- Frame of a servo motor: holds stator, end plates and connector base; carries 2.8 Nm and 50 W of heat at up to 125 °C.
- Datum: front face and axis. Angles run anticlockwise from the right, seen from the rear.
- Front plate, 55 mm square: spigot 47 x 5; M3 screws reach in 7.7 mm at R27, 30° and every 90°. M5 mounting screws at R31.5, 45°, enter from behind with 10 mm washers.
- Steel stator: 48.08 mm, from 24.5 to 73.5; 2 mm pin at 71, 180°.
- Rear plate at 119: spigot 48.4 x 5; M3 x 75 screws from the front at ±23.3, 1 mm washers, 5.5 mm threads; 2 mm pin at R29, 232°.
- Connector base: 28.5 long, centred at 104.5, 26 above the axis. M3 screws ±18 across, ±7.5 along; earth screw 18.5 left. Lead bushes 17 along by 9 across, collars 19 by 11 and 1 thick, at ±9 across.
- 3,000 a year.

Outside, bore and long screws all run along one axis, so I extrude the section in 6063-T6, saw it to 119 mm and machine only what must fit. The profile brings the four 3.4 mm screw holes with it, which saves deep drilling. It also has five shallow grooves a side.

The bore steps down from the rear, 48.4, 48 and 47 mm, so one chucking cuts both registers and the stator's seat in line. The seat grips the stator by 0.08 mm. Hot, 0.025 mm is left, and the pin backs it.

The corners are milled away for the mounting screws. These reliefs end at 50.5 mm, where the long screws' washers must bear: 119 + 5.5 − 75 + 1. Their round floor leaves 5.18 mm about each M5 screw, enough for its washer, and 2.3 mm of wall outside the stator.

A flat 29 mm long takes the connector base. It stays unpainted, like bore and ends, for the earth path.

The model, in build123d:

```python
"""Housing. Origin: the middle of the front face; z runs to the rear, y upward.
A size that ends in _AT counts from the motor's mounting face, which lies HOUSING_AT ahead of the origin."""

import math
from build123d import *

FRAME = 55
HOUSING_AT = 5.5
SHIELD_AT = 124.5
LEAD_IN = 0.5
PITCH = {2: 0.4, 2.5: 0.45, 3: 0.5, 5: 0.8}
CLEARANCE = {2: 2.2, 2.5: 2.7, 3: 3.4}
BODY_SCREW = 3
DRILL_POINT = 140
FLANGE_SCREW_R = 27
FLANGE_SCREW_ANGLE = 30
REAR_BORE_D, BORE_D, FRONT_BORE_D = 48.4, 48, 47
HOUSING_LENGTH = SHIELD_AT - HOUSING_AT
GROOVE_WIDTH, GROOVE_DEPTH, RIB_TIP_R = 1.3, 1.2, 0.4
GROOVES, GROOVE_FIRST, GROOVE_PITCH, SINGLE_GROOVE = 4, 9, 3, -17.3
COVE_R = 2.8
EXTRUDED_BORE_D = 45.5
RELIEF_WALL, RELIEF_END_AT = 16.8, 56
RELIEF_CENTRE, RELIEF_R = 23.7, 7.2  # its round floor clears an ISO 4762 M5 mounting screw with an ISO 7089 washer
TIE_OFFSET = 23.3
SEAT_LENGTH, SEAT_HEIGHT = 29, 26  # flat for the connector base
BASE_AT = SHIELD_AT - SEAT_LENGTH / 2
FLANGE_THREAD, SEAT_THREAD = 9, 6  # depths
LEAD_HOLE, LEAD_HOLE_X, EARTH_X = (17, 9), 9, 18.5  # two slots, through which the plugs pass
BUSH_COLLAR_SIZE = (19, 11)
BUSH_COLLAR = 1
DOWEL_D = 2
STATOR_DOWEL_AT = 76.5
SHIELD_DOWEL_R = 29
SHIELD_DOWEL_ANGLE = 232
SHIELD_DOWEL_HOLE = 5
STACK_AT, SHEET, SHEETS = 30, 0.35, 140
STACK_LENGTH = SHEET * SHEETS  # stacked to this length within 0.2, varnish included: the count of sheets gives way
STACK_END = STACK_AT + STACK_LENGTH
BASE_SCREW_X, BASE_SCREW_Y = 18, 7.5  # under the connectors' feet, inside both gaskets


def tan(degrees):
    return math.tan(math.radians(degrees))


def polar(radius, degrees):
    return radius * math.cos(math.radians(degrees)), radius * math.sin(math.radians(degrees))


def ring_of(count, radius, first=0):
    return [polar(radius, first + 360 * k / count) for k in range(count)]


def corners(x, y):
    return [(x, y), (-x, y), (-x, -y), (x, -y)]


FLANGE_SCREWS = ring_of(4, FLANGE_SCREW_R, FLANGE_SCREW_ANGLE)
TIE_SCREWS = corners(TIE_OFFSET, TIE_OFFSET)
BASE_SCREWS = corners(BASE_SCREW_X, BASE_SCREW_Y)
LEAD_HOLES = [(LEAD_HOLE_X, 0), (-LEAD_HOLE_X, 0)]
SHIELD_DOWEL = polar(SHIELD_DOWEL_R, SHIELD_DOWEL_ANGLE)


def outline(points, plane=Plane.XY):
    """A closed figure through (x, y) corners; a third number rounds that corner."""
    with BuildSketch(plane) as figure:
        Polygon(*[point[:2] for point in points], align=None)
        for x, y, radius in (point for point in points if len(point) == 3):
            fillet(figure.vertices().sort_by_distance((x, y, 0))[0], radius)
    return figure.sketch


def half_section(points):
    """The section of a turned shape, through (radius, z) corners."""
    return outline(points, Plane.XZ)


def tap_drill(thread):
    return thread - PITCH[thread]


def drill_depth(thread, depth):
    """How deep the tap drill goes at its full diameter, for a blind thread of that depth."""
    return depth + 2 * PITCH[thread]


def point_length(diameter):
    return diameter / 2 / tan(DRILL_POINT / 2)


def tapped_hole(thread, depth):
    """A blind tapped hole from z = 0 downward."""
    core, floor = tap_drill(thread), -drill_depth(thread, depth)
    with BuildPart() as hole:
        revolve(half_section([(0, 0), (thread / 2, 0), (thread / 2, -depth), (core / 2, -depth), (core / 2, floor), (0, floor - point_length(core))]), Axis.Z)
    return hole.part


def housing_section():
    """The extruded profile."""
    half = FRAME / 2
    grooves = [SINGLE_GROOVE, *(GROOVE_FIRST + k * GROOVE_PITCH for k in range(GROOVES))]
    with BuildSketch() as section:
        Rectangle(FRAME, FRAME)
        with Locations(*corners(half, half)):
            Circle(COVE_R, mode=Mode.SUBTRACT)
        with PolarLocations(0, 4), Locations(*[(x, half) for x in grooves]):
            SlotOverall(2 * GROOVE_DEPTH, GROOVE_WIDTH, rotation=90, mode=Mode.SUBTRACT)
        fillet([v for v in section.vertices() if math.isclose(max(abs(v.X), abs(v.Y)), half)], RIB_TIP_R)
        Circle(EXTRUDED_BORE_D / 2, mode=Mode.SUBTRACT)
        with Locations(*TIE_SCREWS):
            Circle(CLEARANCE[BODY_SCREW] / 2, mode=Mode.SUBTRACT)
    return section.sketch


def housing_bore():
    """(radius, z) from the rear face: the shield's register, the stator's seat with its lead-in and shoulder, and the flange's register."""
    rear, seat, front = REAR_BORE_D / 2, BORE_D / 2, FRONT_BORE_D / 2
    shoulder, seat_end = STACK_AT - HOUSING_AT, STACK_END - HOUSING_AT
    return [(rear + LEAD_IN, HOUSING_LENGTH), (rear, HOUSING_LENGTH - LEAD_IN), (rear, seat_end + 3 * LEAD_IN), (seat, seat_end + LEAD_IN), (seat, shoulder), (front, shoulder)]


front = FRONT_BORE_D / 2
seat = Plane((0, SEAT_HEIGHT, BASE_AT - HOUSING_AT), x_dir=(-1, 0, 0), z_dir=(0, 1, 0))
with BuildPart() as housing:
    extrude(housing_section(), amount=HOUSING_LENGTH)
    revolve(half_section([(0, HOUSING_LENGTH), *housing_bore(), (front, LEAD_IN), (front + LEAD_IN, 0), (0, 0)]), Axis.Z, mode=Mode.SUBTRACT)
    # reliefs, for the mounting screws and their key
    with BuildSketch():
        with PolarLocations(0, 4):
            add(outline([(RELIEF_WALL, RELIEF_CENTRE), (RELIEF_CENTRE, RELIEF_WALL), (FRAME, RELIEF_WALL), (RELIEF_WALL, FRAME)]))
        with Locations(*corners(RELIEF_CENTRE, RELIEF_CENTRE)):
            Circle(RELIEF_R)
    extrude(amount=RELIEF_END_AT - HOUSING_AT, mode=Mode.SUBTRACT)
    with Locations(*[Pos(x, y) * Rot(180, 0, 0) for x, y in FLANGE_SCREWS]):
        add(tapped_hole(BODY_SCREW, FLANGE_THREAD), mode=Mode.SUBTRACT)
    with BuildSketch(seat):
        Rectangle(FRAME + 2, SEAT_LENGTH)
    extrude(amount=FRAME / 2, mode=Mode.SUBTRACT)
    for size, depth in ((LEAD_HOLE, SEAT_HEIGHT / 2), (BUSH_COLLAR_SIZE, BUSH_COLLAR)):
        with BuildSketch(seat), Locations(*LEAD_HOLES):
            SlotOverall(*size, rotation=90)
        extrude(amount=-depth, mode=Mode.SUBTRACT)
    with Locations(seat), Locations(*BASE_SCREWS, (EARTH_X, 0)):
        add(tapped_hole(BODY_SCREW, SEAT_THREAD), mode=Mode.SUBTRACT)
    # dowels, for stator and shield
    with Locations(Pos(-FRAME / 2, 0, STATOR_DOWEL_AT - HOUSING_AT) * Rot(0, -90, 0), Pos(*SHIELD_DOWEL, HOUSING_LENGTH)):
        Hole(DOWEL_D / 2, SHIELD_DOWEL_HOLE)

result = housing.part
```
